This floor carries the utilities at the grinder's rear. Datum is the middle of the front one of two cross bars, each 40 mm wide; the second is 435 mm behind. Both take M6 screws at x ±350.

What stands on it, as (x, y) in mm:
- vacuum pump, 22 kg, at (330, 200), on four rubber mounts at ±85 and ±50, with M8 studs 8 mm long
- air reservoir, 6.5 kg, at (−365, 150), foot 220 across, three M6 on 200, the first toward +x
- water separator, 7 kg full, at (−150, 230), three M6 on 165, the first at 60°
- service panel, 18 kg, M6 at (±250, 395)
- cable bar, M6 at (0, 25) and (0, 50)

A glued rubber dam 3 mm wide follows the edge to hold leaks. Side rails are 970 mm apart. The base's drip tray ends 22 mm ahead of the datum and must stay untouched. The rear cover is 43 mm behind the second bar's middle. Quantity: 120 a year.

Threads set the thickness here. The pump's mounts have studs 8 mm long, and in an 8 mm plate they engage fully and end flush underneath. M6 gets up to eight turns, so everything is screwed down from above.

Strength is ample. All 53 kg in mid-span would give 520 x 435 / 4 = 57 N m, and over 960 x 8² / 6 = 10 240 mm³ that is under 6 MPa.

The plate is S235, 960 x 469 mm, laser cut. The threads are drilled and tapped in a jig, and masked while the plate is painted. All 18 holes go right through inside the dam, so with dry screws the plate would drip. The 14 threads are therefore closed with thread sealant as the screws and studs go in, and the four screws into the bars are bedded in sealant under their heads. Whatever is unscrewed later needs fresh sealant when it goes back.

The reservoir decides the width. Its foot reaches x −475. With the plate's edge at −480, the 3 mm dam still passes it with 2 mm to spare, and 5 mm remain to the side rail.

In front the plate runs 15 mm past the bar's middle, 7 mm short of the drip tray, so the pump's shaking has no direct way into the base. At the rear it ends 1 mm inside the bar's face.

The model, in CadQuery:

```python
"""Rear floor. y runs back from the grinder's front, so the brief's datum lies at y = CABINET_Y; z = 0 is the plate's underside."""

import math
import cadquery as cq

CLEAR = {3: 3.4, 4: 4.5, 5: 5.5, 6: 6.6, 8: 9, 10: 11, 12: 13.5, 16: 17.5}  # clearance holes
WIDTH = 1100
DEPTH = 2800
SIDE = WIDTH / 2
COVER_T = 25
TUBE = 40
FRAME_X = SIDE - COVER_T - TUBE / 2
INNER = FRAME_X - TUBE / 2
REAR_Y = DEPTH - COVER_T - TUBE / 2
CABINET_Y = 2320
BAR_HOLES = (-350, 0, 350)  # upright M6 holes of a cross bar
FLOOR_T = 8
FLOOR_W = 2 * INNER - 10
FLOOR_R = 10
FLOOR_LAP = 15
FLOOR_Y = (CABINET_Y - FLOOR_LAP, REAR_Y + TUBE / 2 - 1)
SERVICE_SCREWS = ((-250, 250), (2715,))
PUMP_AT = (330, 2520)
PUMP_SCREWS = (170, 100)
RESERVOIR_AT = (-365, 2470)
RESERVOIR_PCD = 200
SEPARATOR_AT = (-150, 2550)
SEPARATOR_PCD = 165
LACING_SCREW_Y = (2345, 2370)


def span(size, middle=0):
    return (middle - size / 2, middle + size / 2)


def length(limits):
    return abs(limits[1] - limits[0])


def polar(radius, angle, centre=(0, 0)):
    return (centre[0] + radius * math.cos(math.radians(angle)), centre[1] + radius * math.sin(math.radians(angle)))


def circle(pcd, count, start=0, centre=(0, 0)):
    """Points on a bolt circle."""
    return [polar(pcd / 2, start + 360 * k / count, centre) for k in range(count)]


def grid(xs, ys):
    """Every point of the given rows."""
    return [(x, y) for x in xs for y in ys]


# Every hole goes through inside the dam: the 14 threads get thread sealant, and the four screws into the bars are bedded in sealant under their heads.
result = (
    cq.Workplane("XY")
    .moveTo(0, sum(FLOOR_Y) / 2)
    .rect(FLOOR_W, length(FLOOR_Y))
    .extrude(FLOOR_T)
    .edges("|Z")
    .fillet(FLOOR_R)
    .faces(">Z")
    .workplane(origin=(0, 0, FLOOR_T))
    .pushPoints(grid(BAR_HOLES[::2], (CABINET_Y, REAR_Y)))
    .hole(CLEAR[6])
    .pushPoints(grid(*SERVICE_SCREWS) + grid((0,), LACING_SCREW_Y))
    .hole(6)
    .pushPoints(circle(RESERVOIR_PCD, 3, 0, RESERVOIR_AT) + circle(SEPARATOR_PCD, 3, 60, SEPARATOR_AT))
    .hole(6)
    .pushPoints(grid(span(PUMP_SCREWS[0], PUMP_AT[0]), span(PUMP_SCREWS[1], PUMP_AT[1])))
    .hole(8)
)
```
